A robot slides archive boxes into a four-place rack, and each must end up centred so that it can be gripped again. The boxes are card, 55 mm wide and 220 mm deep. A part on the rack's steel floor has to guide them.

Positions from the floor's centre, y to the rear:
- Floor 332 mm wide, from y -122 to 122.
- Places at x ±40 and ±120; each box centred within 1 mm.
- Boxes may arrive up to 6 mm off centre. Pushed home, their front lies between y -120 and -115.
- Dividers stand on top of the part, with 68 mm between their front lips. Their M3 screws pass down through it at x -161.5, -81.5, -1.5, 78.5 and 161.5, each at y -92, -2 and 88.
- Gripper fingers pass 42 mm above the floor.

Pushing force is at most 50 N. 50 a year.

Card scuffs on metal edges, so the guide is acetal: smooth, slippery and stable in size. One flat comb serves all four places. It is laser-cut from 6 mm sheet, which keeps their spacing exact and stays far below the fingers.

Each slot is 56.5 mm wide, 0.75 mm clear on each side of a box. At the front it opens to 68 mm, the full gap between the divider lips. The taper runs over 30 mm, about 11° a side, and catches a box up to 6.5 mm off centre.

The slots end at y = 102. A 220 mm box then stops with its front at y = -118. Behind them a web 14 mm deep joins the teeth and takes the push.

The comb covers 332 x 236 mm. Fifteen 3.4 mm holes let the dividers' own screws clamp it, so it needs no fasteners of its own. The boxes stand on the steel floor between the teeth; the comb only steers them.

The part in build123d (millimetres):

```python
"""Box guide."""

from build123d import *

CLEAR = {2: 2.4, 2.5: 2.9, 3: 3.4, 4: 4.5, 5: 5.5, 6: 6.6, 8: 9, 10: 11}
TRAY_W = 332
DIVIDER_L = 236
DIVIDER_PITCH = 80
DIVIDER_SCREWS = (-90, 0, 90)
DIVIDER_Y, DIVIDER_LIP = -2, 12  # the lips leave 68 for a box and the open fingers beside it
SLOTS = [(k - 1.5) * DIVIDER_PITCH for k in range(4)]
FILE_BOX = (55, 220, 310)
GUIDE_T, GUIDE_PLAY, GUIDE_MOUTH = 6, 0.75, 30  # a comb under the dividers centres each box, below the lowest fingers
SIDES = (1, -1)


def outline(points, plane=Plane.XY):
    """A sketch of straight sides; a third number rounds that corner."""
    with BuildSketch(plane) as sketch:
        with BuildLine():
            Polyline(*[p[:2] for p in points], close=True)
        make_face()
        for p in points:
            if len(p) == 3:
                fillet(sketch.vertices().sort_by_distance((p[0], p[1], 0))[0], p[2])
    return sketch.sketch


def slab(x, y, z, mode=Mode.ADD):
    """A box between two values on each axis."""
    with Locations((sum(x) / 2, sum(y) / 2, sum(z) / 2)):
        Box(abs(x[1] - x[0]), abs(y[1] - y[0]), abs(z[1] - z[0]), mode=mode)


def rod(r, z0, z1, mode=Mode.ADD):
    with Locations((0, 0, (z0 + z1) / 2)):
        Cylinder(r, abs(z1 - z0), mode=mode)


def drilled(ats, d, depth, above=0):
    """Holes that run from each place down its z axis."""
    with Locations(*ats):
        rod(d / 2, above, -depth, Mode.SUBTRACT)


def divider_places(z):
    """Four dividers turn their lips to the left; the last turns them to the right."""
    first = DIVIDER_LIP - TRAY_W / 2
    return [Pos(first + k * DIVIDER_PITCH, DIVIDER_Y, z) for k in range(4)] + [Pos(-first, DIVIDER_Y, z) * Rot(0, 0, 180)]


def divider_screws(z):
    return [Pos(4.5 - DIVIDER_LIP, y, z) for y in DIVIDER_SCREWS]


front, half, mouth = DIVIDER_Y - DIVIDER_L / 2, FILE_BOX[0] / 2 + GUIDE_PLAY, (DIVIDER_PITCH - DIVIDER_LIP) / 2
side = [(mouth, front), (half, front + GUIDE_MOUTH), (half, FILE_BOX[1] - DIVIDER_L / 2, 1)]
with BuildPart() as comb:
    slab((-TRAY_W / 2, TRAY_W / 2), (front, front + DIVIDER_L), (0, GUIDE_T))
    for x in SLOTS:
        extrude(outline([(x + s * p[0], *p[1:]) for s in SIDES for p in side[::s]]), amount=GUIDE_T, dir=(0, 0, 1), mode=Mode.SUBTRACT)
    drilled([at * screw for at in divider_places(GUIDE_T) for screw in divider_screws(0)], CLEAR[3], GUIDE_T)

result = comb.part
```
